A track is tensioned by pumping grease behind a ram, which pushes the front idler forward. This part is the cylinder. Distances are forward from the vertical pin that anchors it.

- Anchor: 12 mm pin through a square tube, 52 mm inside, that surrounds the cylinder.
- Ram: 24.92 mm diameter, 105 mm long behind its collar, with a ring seal 8 to 12 mm from its rear end. Fully in, the collar's rear face stands 155 mm ahead of the pin; the stroke is 60 mm.
- Grease valve: M8 × 1, screwed in from the side, square to the pin, 27 mm ahead of it. Its tip reaches to 11.5 mm from the cylinder's axis.
- Load: 1 kN at rest, 5.9 kN in full braking, 8.8 kN when a stone jams the track.
- Damp, greasy surroundings.
- 100 a year.

On a 25 mm bore, 8.8 kN is 18 MPa, or 180 bar. With a 40 mm outside diameter the wall is 7.5 mm, and the hoop stress at the bore is about 41 MPa, low for C45. The 40 mm body also leaves 6 mm all round inside the tube.

It is turned from solid bar with a closed end, so there is no end cap to seal. The bore runs 106 mm deep, 1 mm more than the ram, with a chamfered mouth to lead the seal in. Behind it a 22 mm chamber reaches to 125 mm. The valve enters there, out of the seal's way, and has 9 mm of wall for its thread.

The rear end is solid. The 12 mm pin hole crosses it 145 mm from the mouth, with about 10 mm of metal between it and the chamber. Valve thread and pin hole are drilled in one jig, which keeps them square to each other.

The model, in FreeCAD:

```python
"""Grease cylinder."""

from math import radians, tan

import FreeCAD as App
import Part
from FreeCAD import Vector

SLIDER_X = (-642, -444)
PLUG_T = 8
SPRING_FITTED = 290
SEAT_T = 6
FOLLOW_FITTED = 44
RAM_D = 25
RAM_L = 105
RAM_OUT = 55
COLLAR = (48, 10)
CYLINDER_D, CYLINDER_L, CHAMBER, CROSS_PIN, CROSS_PIN_AT = 40, 160, (22, 125), (12, 60), 145
SLOT_ROWS = [(-394, 14), (257, 5)]
SLOT_PITCH = 37


def half_section(profile):
    """The face that is revolved about z, from (radius, z) points."""
    points = [Vector(r, 0, z) for r, z in profile]
    return Part.Face(Part.makePolygon(points + points[:1]))


FOLLOW_X = SLIDER_X[1] + PLUG_T
SPRING_X = FOLLOW_X + FOLLOW_FITTED + SEAT_T
RAM_X = SPRING_X + SPRING_FITTED
CYLINDER_X = RAM_X + COLLAR[1] + RAM_OUT
VALVE_X = SLOT_ROWS[0][0] + (SLOT_ROWS[0][1] - 1) * SLOT_PITCH  # the valve's place along the machine: behind a slot in the sheet that covers the tube's outer side, where the grease gun's needle goes in
VALVE_AT = VALVE_X - CYLINDER_X


def cylinder_profile():
    bore, outer, chamber, deep = RAM_D / 2, CYLINDER_D / 2, CHAMBER[0] / 2, CHAMBER[1]
    return [(bore + 1, 0), (outer - 1, 0), (outer, 1), (outer, CYLINDER_L - 1), (outer - 1, CYLINDER_L), (0, CYLINDER_L), (0, deep + chamber * tan(radians(20))), (chamber, deep), (chamber, RAM_L + 1), (bore, RAM_L + 1), (bore, 3)]


def make_grease_cylinder():
    """Grease that is pumped in behind the ram pushes the idler out; the valve, slackened, lets it back.

    z = 0 is the mouth, and z runs rearward, to the anchor pin at 145; the valve points to +x.
    """
    cylinder = half_section(cylinder_profile()).revolve(Vector(0, 0, 0), Vector(0, 0, 1), 360)
    valve = Part.makeCylinder(8 / 2, CYLINDER_D, Vector(0, 0, VALVE_AT), Vector(1, 0, 0))
    cross_pin = Part.makeCylinder(CROSS_PIN[0] / 2, CROSS_PIN[1], Vector(0, -CROSS_PIN[1] / 2, CROSS_PIN_AT), Vector(0, 1, 0))
    return cylinder.cut(valve).cut(cross_pin)


result = make_grease_cylinder()
Part.show(result)
```
